Each folding arm of a small quadcopter is held open or packed by a sprung pin that drops into a dimple in the fixed lug above it. Design the pin.

Heights are from the spring's seat in the arm.

- Bore in the arm: 3.4 mm round the spring's foot up to 1.4 mm, then 4.4 mm up to a shoulder at 4.8 mm, then 3.8 mm to the arm's top at 6.4 mm.
- The lug's face is at 6.6 mm on the front arms. On the rear arms it is at about 6.7 mm and leans 11.5°.
- Dimple: a cone 3.5 mm wide at the face and 0.9 mm deep, its flank 40° to the face.
- Spring: 3.2 mm outside, 2.3 mm inside, 3.9 mm long as fitted, 2.25 mm when solid. It gives 6.5 N at rest and 11 N with the pin on the lug's face.
- Side load at the tip: 2 N from the motor's torque.
- The pin must not fall out when the arm is off its hinge, nor crush the spring solid.
- It slides dry, at every fold.
- 400,000 a year.

The pin rubs dry on plastic under up to 11 N, so it is moulded in acetal, which slides well without grease.

The body is 3.6 mm in its 3.8 mm bore. The nose is a dome of 2.2 mm radius with its tip at 7.3 mm, 0.7 mm past the front lug's face. On a 40° cone the dome touches at 2.2 x sin 40° = 1.4 mm from its axis, inside the body's 1.8 mm radius, so the smooth dome bears and not its edge. A dome also suits the leaning face of the rear lugs.

A 4.2 mm flange, 0.8 mm thick, stops 0.1 mm under the shoulder and keeps the pin in the arm. The spring presses on its underside, at 3.9 mm.

A 2.1 mm stem guides the spring from inside. It ends 0.85 mm above the seat, so it lands when the spring is still 3.05 mm long. The gate sits in a 0.35 mm dimple at the stem's end, and the mould parts on top of the flange, so no seam crosses the nose.

CAD program (build123d, mm):

```python
"""Detent pin. z = 0 lies 1.4 mm above the spring's seat. Its flange keeps it in the arm; its stem guides the spring, and meets the seat before the spring is solid."""

import math
from build123d import *

DRAFT = 1
DETENT_D = 3.6
DETENT_NOSE_R = 2.2
DETENT_Z = 3.7
DETENT_TRAVEL = (-0.1, 0.85)
DETENT_FLANGE_D = 4.2
DETENT_FLANGE_Z = (2.5, 3.3)
DETENT_STEM_D = 2.1
DETENT_GATE_SINK = 0.35
SPRING_SEAT = -1.4


def lean(height, draft=DRAFT):
    return abs(height) * math.tan(math.radians(draft))


r, flange, stem, (low, high) = DETENT_D / 2, DETENT_FLANGE_D / 2, DETENT_STEM_D / 2, DETENT_FLANGE_Z
foot, shoulder = SPRING_SEAT + DETENT_TRAVEL[1], (r, DETENT_Z + math.sqrt(DETENT_NOSE_R ** 2 - r ** 2))
with BuildPart() as pin:
    with BuildSketch(Plane.XZ):
        with BuildLine():
            Polyline(shoulder, (r, high), (flange, high), (flange, low), (stem, low), (stem - lean(low - foot), foot), (stem - 0.3, foot),
                     (stem - 0.5, foot + DETENT_GATE_SINK), (0, foot + DETENT_GATE_SINK), (0, DETENT_Z + DETENT_NOSE_R))
            TangentArc((0, DETENT_Z + DETENT_NOSE_R), shoulder, tangent=(1, 0))
        make_face()
    revolve(axis=Axis.Z)

result = pin.part
```
